In a 12 kV switchgear panel the withdrawable breaker plugs onto fixed pins, and this part is one such pin: a ring of 18 sprung fingers, each pressing with 27 N, slides along its axis onto a Ø49 mm skin and stops 24 mm past the tip, which stands 80 mm in front of a flat copper bar 10 mm thick. An M16 socket screw with a captive washer Ø30 × 3 mm comes in from the tip side; it reaches 62 mm beyond the washer, passes a Ø17 mm hole in the bar, and needs at least 20 mm of thread in the insert behind. The pin carries 1,250 A continuously and 31.5 kA for 3 s, indoors with occasional dew, and 3,600 are needed a year.

The pin has to carry the current round its own screw, so I make it a thick copper cup. It is turned from ETP bar, and the seat is faced in a second chucking so that it lies flat on the busbar. A Ø31 mm counterbore takes the washer and leaves a 9 mm wall: π/4 × (49² - 31²) = 1,131 mm², or 1.1 A/mm² at 1,250 A.

The foot is 30 mm thick with a Ø17 mm hole. That leaves 62 - 30 - 10 = 22 mm of screw in the insert. An 8 mm radius on the tip spreads the fingers as they arrive, and the 24 mm overlap carries them well past it onto the straight skin. A silver coat of 10 µm keeps the sliding contact from oxidising.

The model, in CadQuery:

```python
"""Fixed contact."""

import cadquery as cq

PIN_D = 49
PIN_L = 80
PIN_FOOT = 30
CONTACT_WASHER = (30, 3)

d = PIN_D
nose = 8
counterbore = CONTACT_WASHER[0] + 1

result = (
    cq.Workplane("XY")
    .circle(d / 2)
    .extrude(PIN_L)
    .faces(">Z")
    .edges()
    .fillet(nose)
    .faces(">Z")
    .workplane(origin=(0, 0, PIN_L))
    .cboreHole(2 * 8.5, counterbore, PIN_L - PIN_FOOT)
)
```
